Some side panels on a floor scrubber must show no screws, so 1,800 times a year a fixing point has to be bonded to the back of an unbroken 4 mm ABS skin. The steel frame's face lies 20 mm behind the skin's flat inner face; an M6 x 20 screw comes from inside the machine through the frame's 3 mm sheet and has to find its thread in this piece. It sees splashes, and a pull of 200 N if somebody leans on the panel's edge.

With no opening in the skin, the thread itself must be in the spacer. I turn it from 30 mm ABS bar, 26 mm across and 20 mm long to fill the gap, and tap it M6 along its axis.

The screw enters by 20 - 3 = 17 mm, almost three diameters. That length lets plain ABS hold the thread, so no metal insert is needed for a joint that is rarely opened. The screw goes in dry, because the thread locker that is used on the machine's other metric screws can crack ABS. So that it doesn't shake loose, I ask for this screw with a nylon patch on its thread, which grips without any liquid. The screw's tip stops 3 mm short of the skin and cannot push a mark into it.

The tapped hole runs right through, which is easier to tap and clear of chips than a blind one; the bonded skin closes it. Round the hole, 463 mm² of end face remains for the bond, so 200 N makes only 0.4 MPa. The same plastic on both sides of the joint bonds well and expands alike.

The model, in CadQuery:

```python
"""Blind boss."""

import cadquery as cq

PANEL = 4
STANDOFF, BOSS_D = 24, 26
edge = 0.5

length = STANDOFF - PANEL
through = 6  # tapped M6 for a screw with a nylon patch; no thread locker, which can crack ABS

result = (
    cq.Workplane("XY")
    .circle(BOSS_D / 2)
    .extrude(length)
    .edges("%CIRCLE")
    .chamfer(edge)
    .faces(">Z")
    .workplane()
    .hole(through)
)
```
